Four motor leads come out of a notch in the top of a metal end bell. This part closes the notch and keeps the leads off its edges. Lengths run rearward from the bell's front edge, depths down from its top face.

- Notch: 8.4 mm wide, from 0 to 4.9 mm, open at the front, rear corners rounded to 1.6 mm.
- Leads: four of 0.9 mm at 1.7 mm pitch, in a row across the notch at 3.3 mm, going straight up.
- A circuit board's edge lies 1.2 mm deep in the notch.
- A label covers the top face from the front back to 1.3 mm.
- The bell ends at 8 mm; its flat top is 17 mm wide.
- Must insulate, and must stay in place when the leads are tugged.
- Up to 50 °C beside a warm motor.
- One per motor, 1,500 a year.

Nylon, PA6, insulates, stands the warmth and is kind to the leads. The shape is small and rounded, with a tapered slot through it, so a simple two-part mould is cheaper than cutting 1,500 a year.

A stem of 8.2 x 4.7 mm fills the notch with 0.1 mm all round for glue. It is only 1 mm deep, which keeps it 0.2 mm above the circuit board. The head, 13 x 5 mm and 1.8 mm thick, covers the notch at both sides and at the rear and gives the glue a wide face on the bell. It starts at 1.5 mm, just behind the label, so the front of the stem lies flush under the label's edge.

All four leads share one slot, 1.2 mm wide. That moulds more easily than four holes of about 1 mm, and the glue can fill it round the leads. The sides have 1° of draft, and the head's upper rim is rounded.

The model, in build123d:

```python
"""Grommet.

The origin lies on the bell's top face, in the middle of the row of leads, 3.3 mm behind the bell's front edge; Y points forward and Z up.
"""

from build123d import *

EDGE = 0.3
FRONT_BELL_L = 7
STACK_L = 12
NOTCH_W = 8.4
NOTCH_L = 4.9
NOTCH_R = 1.6
FORMER_H = 2
RING_BOARD_T = 0.8
WIRE_PITCH = 1.7
GROMMET_L, GROMMET_W, GROMMET_T = 13, 5, 1.8
GROMMET_STEM, GROMMET_SET_BACK, GLUE_PLAY, WIRE_WAY_W = 1, 0.7, 0.2, 1.2
DRAFT = 1
STACK_X = FRONT_BELL_L
REAR_BELL_X = STACK_X + STACK_L
RING_BOARD_X = REAR_BELL_X + FORMER_H
WIRE_X = RING_BOARD_X + RING_BOARD_T + 0.5


def grommet_outside():
    with BuildPart(mode=Mode.PRIVATE) as body:
        with BuildSketch():
            with Locations((0, -GROMMET_SET_BACK)):
                RectangleRounded(GROMMET_L, GROMMET_W, 1.5)
        extrude(amount=GROMMET_T, taper=DRAFT)
        fillet(body.edges().group_by(Axis.Z)[-1], 0.8)
        with BuildSketch():  # the stem fills the bell's notch
            with Locations((0, WIRE_X - REAR_BELL_X - NOTCH_L / 2)):
                Rectangle(NOTCH_W - GLUE_PLAY, NOTCH_L - GLUE_PLAY)
            fillet(vertices().group_by(Axis.Y)[0], NOTCH_R - GLUE_PLAY / 2)
            fillet(vertices().group_by(Axis.Y)[-1], EDGE)
        extrude(amount=-GROMMET_STEM, taper=DRAFT)
    return body.part


def grommet_inside():
    """The way for the four leads."""
    with BuildPart(mode=Mode.PRIVATE) as way:
        with BuildSketch(Plane.XY.offset(GROMMET_T)):
            SlotCenterToCenter(3 * WIRE_PITCH, WIRE_WAY_W)
        extrude(amount=-GROMMET_T - GROMMET_STEM, taper=-DRAFT)
    return way.part


with BuildPart() as grommet:
    add(grommet_outside())
    add(grommet_inside(), mode=Mode.SUBTRACT)

result = grommet.part
```
